- Sits between two equal spur gears in a robot's wrist and passes the drive from one to the other.
- Datum: the rear face of the teeth, mm, positive toward the cover.
- Both neighbours: module 2, 20°, 22 teeth thinned by 0.07, 0 to 10, their axes 44 away on opposite sides.
- It runs on a ball bearing, 15 × 28 × 7, from 1.5 to 8.5, on a fixed stud. The outer ring turns under load.
- The stud is 19 across behind the bearing. In front a retaining ring, also 19 across, holds the inner ring.
- The cover's inner face is at 14, with a boss 24 across that reaches back to 11.
- 12.3 N m comes in and goes out, both ways, at 3,060 rpm, in grease.
- Teeth can't be ground; hardening takes up to 0.1 of a mesh's play, and the places of the axes about 0.04.
- 1,500 a year.

Two neighbours at 44 mm fix the gear: 22 teeth of module 2, 10 wide. Each mesh pushes with 12,300 / 22 = 560 N. In a straight row the two pushes add, so the bearing takes 1,120 N, and every tooth is bent both ways in each turn. Case-hardened 16MnCr5 suits that: the root stress is about 85 MPa.

The outer ring turns under load, so its seat is ground 0.012 tight. Grip alone shouldn't locate it. A shoulder 1.5 thick, open to 25, stops it behind and clears the stud. In front a snap ring sits in a groove of 28.8. A short hub, 35 across, runs to 12 and gives that groove metal on its outer side. It ends 2 mm before the cover and clears the boss inside it.

The blank is turned, hobbed, hardened, and ground in the bore. The teeth are thinned by 0.07, like the neighbours', so each mesh starts with 0.14 of play. That just covers the 0.1 of the quench and the 0.04 of the axes.

The part in CadQuery (millimetres):

```python
"""Idler gear. z runs along its axis toward the cover; the datum, the rear face of the teeth, lies at z = 82."""

import math
import cadquery as cq

PRESS = 0.012  # a seat grips its bearing by so much: the middle of M6
MODULE, TEETH, WIDTH, BACKLASH = 2, 22, 10, 0.07
WRIST_SPUR_AT = 82
RING_GROOVE, RING_THICK = 28.8, 1.2  # SB 28: a ring for bores that has no lugs, and so clears the circlip on the idler's stud
B6902_OUTSIDE, B6902_WIDTH = 28, 7
CHAMFER = 0.5


def polar(r, angle):
    return r * math.cos(math.radians(angle)), r * math.sin(math.radians(angle))


def evenly(count, start=0):
    return [start + 360 / count * i for i in range(count)]


def flank(r):
    """Half the angle that an involute tooth of 20 degrees fills at a radius."""
    base = MODULE * TEETH / 2 * math.cos(math.radians(20))
    involute = lambda a: math.tan(a) - a
    return math.degrees((math.pi / 2 - BACKLASH / MODULE) / TEETH + involute(math.radians(20)) - involute(math.acos(min(base / r, 1))))


def tooth_gaps(at):
    """The ring of gaps round a spur gear; a tooth points along +x."""
    pitch_r = MODULE * TEETH / 2
    root, tip = pitch_r - 1.25 * MODULE, pitch_r + MODULE + 0.2
    start = pitch_r * math.cos(math.radians(20))
    middle = (start + tip) / 2
    gaps = cq.Workplane("XY", origin=(0, 0, at)).circle(tip + 2)
    for i, a in enumerate(evenly(TEETH)):
        side = lambda r, way, a=a: polar(r, a + way * flank(r))
        gaps = gaps.lineTo(*side(root, -1)) if i else gaps.moveTo(*side(root, -1))
        gaps = (
            gaps.lineTo(*side(start, -1))
            .threePointArc(side(middle, -1), side(tip, -1))
            .lineTo(*side(tip, 1))
            .threePointArc(side(middle, 1), side(start, 1))
            .lineTo(*side(root, 1))
        )
    return gaps.close().extrude(WIDTH)


IDLER_BEARING_AT = WRIST_SPUR_AT + 1.5
IDLER_CLIPS_AT = IDLER_BEARING_AT + B6902_WIDTH
SPUR_END = WRIST_SPUR_AT + WIDTH
IDLER_HUB_D, IDLER_HUB_END = 35, SPUR_END + 2  # the idler holds its bearing between a shoulder and a snap ring in this hub

tip_r, hub_r = MODULE * (TEETH + 2) / 2, IDLER_HUB_D / 2
bore_r, seat_r = 25 / 2, (B6902_OUTSIDE - PRESS) / 2

# The corners (radius, z) of the half section
half_section = [
    (tip_r - CHAMFER, WRIST_SPUR_AT),
    (tip_r, WRIST_SPUR_AT + CHAMFER),
    (tip_r, SPUR_END - CHAMFER),
    (tip_r - CHAMFER, SPUR_END),
    (hub_r, SPUR_END),
    (hub_r, IDLER_HUB_END - CHAMFER),
    (hub_r - CHAMFER, IDLER_HUB_END),
    (seat_r + CHAMFER, IDLER_HUB_END),
    (seat_r, IDLER_HUB_END - CHAMFER),
    (seat_r, IDLER_BEARING_AT),
    (bore_r + CHAMFER, IDLER_BEARING_AT),
    (bore_r, IDLER_BEARING_AT - CHAMFER),
    (bore_r, WRIST_SPUR_AT + CHAMFER),
    (bore_r + CHAMFER, WRIST_SPUR_AT),
]
blank = cq.Workplane("XZ").polyline(half_section).close().revolve(360, (0, 0, 0), (0, 1, 0))

ring_groove = (
    cq.Workplane("XY", origin=(0, 0, IDLER_CLIPS_AT))
    .circle(RING_GROOVE / 2)
    .extrude(RING_THICK + 0.1)
)

result = blank.cut(ring_groove).cut(tooth_gaps(WRIST_SPUR_AT))
```
